- Keeps fingers and dropped tools out of a rope winch when the cart's lid is off, while the technician checks the rope's run to the drum.
- Sits on the level top edges of two upright plates, each 20 mm thick, with a 128 mm gap between them. The edges run from 120 mm ahead of the shaft's axis to 105 mm behind it.
- M5 threads in those edges, in the middle of each plate's thickness, 90 mm ahead of and 90 mm behind the axis.
- The plates stand 210 mm high on a deck. The gap between them is open at the rear. At the front a bar crosses it from 56 to 116 mm below the top edges, and the rope comes in through the bar, 86 mm below them. A thin lead lies on the deck and leaves under the bar.
- The outer plate stands 24 mm from the cart's side panel. It has two windows, each 44 mm wide and 130 mm high, one ahead of the shaft and one behind it.
- A hand may lean on it: 100 N.
- It's removed for every rope change. There is more than 60 mm of room above it under the lid, and with the lid off it lifts straight out.
- Indoors, up to 40 °C. One per cart, 25 carts a year.

Seeing the rope without opening the guard calls for a clear sheet, and dropped tools call for one that doesn't shatter. That points to polycarbonate rather than acrylic.

Its top is flat, because the two plates already give it a level seat. At 235 × 168 mm it reaches the outer faces of both plates and 5 mm past their ends, so the whole gap between them is covered from above.

A flat sheet alone would leave the gap's ends open. With the lid off, a hand could go down past its front or rear edge and in to the rope and the turning shaft. So a leg is folded down at each end, outside the ends of both plates, which back it when a hand pushes. The rear leg reaches 205 mm below the plates' top edges, 5 mm above the deck. The front leg reaches 54 mm below them, 2 mm above the bar.

Below the bar the front is still open, 94 mm high. A leg hung between the plates, behind the bar, has nothing to back it: at 124 mm wide and 198 mm deep, 10 N on its lower edge pushes it in by 10 × 198³/(3 × 2,300 × 279) = 40 mm. So the bar's designer is asked to carry the bar 82 mm further down, which adds 0.7 kg. That leaves 12 mm above the deck for the lead. Behind a 12 mm slot ISO 13857 asks for 100 mm, and the rope and the shaft are at least 110 mm away.

The legs don't close the outer plate's windows. Fingers can still come round that plate's end, along the 24 mm beside it, and in through a window to the rope, 26 mm inside. So that plate's designer is asked to leave the windows out, which adds 0.6 kg. Until both the bar and the plate are changed, the guard doesn't keep fingers out.

For thickness, take the 100 N hand at mid-gap, carried by a strip 100 mm wide: 100 × 128/4 = 3,200 N mm over 150 mm³ is 21 MPa. Polycarbonate yields at about 60, so 3 mm is enough.

The four holes are 6 mm for M5 screws. The extra play lets the plastic grow more than the aluminium under it, and the sheet drops on easily after a rope change. The legs stand 2 mm clear of the plates' ends for the same reasons. Outline, 3 mm corners and holes are laser-cut in one pass, which browns the edges. Then the sheet is heated along two lines and folded, to a 3 mm radius inside.

CAD program (CadQuery, mm):

```python
"""Guard. x = 0 is the shaft's axis, with the front at -x; z = 0 lies on the plates' top edges. y = 0 is the middle of the cart, 68 mm outside the guard."""

import cadquery as cq

SIDES = (-1, 1)  # ahead of the shaft's axis, behind it
WINCH_S = 210
WINCH_FRONT = 120
WINCH_T = 20
MOTOR_Y = -68
WINCH_SPAN = 148  # from one plate's outer face to the other's inner face
GUARD_T, GUARD_PITCH = 3, 180
FRONT_LEG, REAR_LEG = 54, 205  # down from the plates' top edges, to 2 mm above the bar and 5 mm above the deck
LEG_PLAY = 2  # between each leg and the plates' ends

WINCH_PLATES_Y = (MOTOR_Y - WINCH_T / 2, MOTOR_Y - WINCH_SPAN - WINCH_T / 2)
x = (-WINCH_FRONT - LEG_PLAY - GUARD_T, WINCH_S / 2 + LEG_PLAY + GUARD_T)
y = (WINCH_PLATES_Y[1] - WINCH_T / 2, MOTOR_Y)
thickness = GUARD_T
holes = [(6, [(s * GUARD_PITCH / 2, y) for s in SIDES for y in WINCH_PLATES_Y])]
radius = 3  # inside the folds, and at the legs' corners

panel = (
    cq.Workplane("XZ", origin=(0, y[1], 0))  # the folded sheet from the side
    .polyline([
        (x[0], -FRONT_LEG), (x[0] + thickness, -FRONT_LEG), (x[0] + thickness, 0), (x[1] - thickness, 0),
        (x[1] - thickness, -REAR_LEG), (x[1], -REAR_LEG), (x[1], thickness), (x[0], thickness),
    ])
    .close()
    .extrude(y[1] - y[0])
)
panel = panel.edges("|Y").edges(">>Z[-2]").fillet(radius)
panel = panel.edges("|Y").edges(">>Z[-1]").fillet(radius + thickness)
panel = panel.edges("|X").edges(">>Z[0] or >>Z[1]").fillet(radius)

for d, places in holes:
    panel = panel.cut(cq.Workplane("XY").pushPoints(places).circle(d / 2).extrude(thickness))

result = panel
```
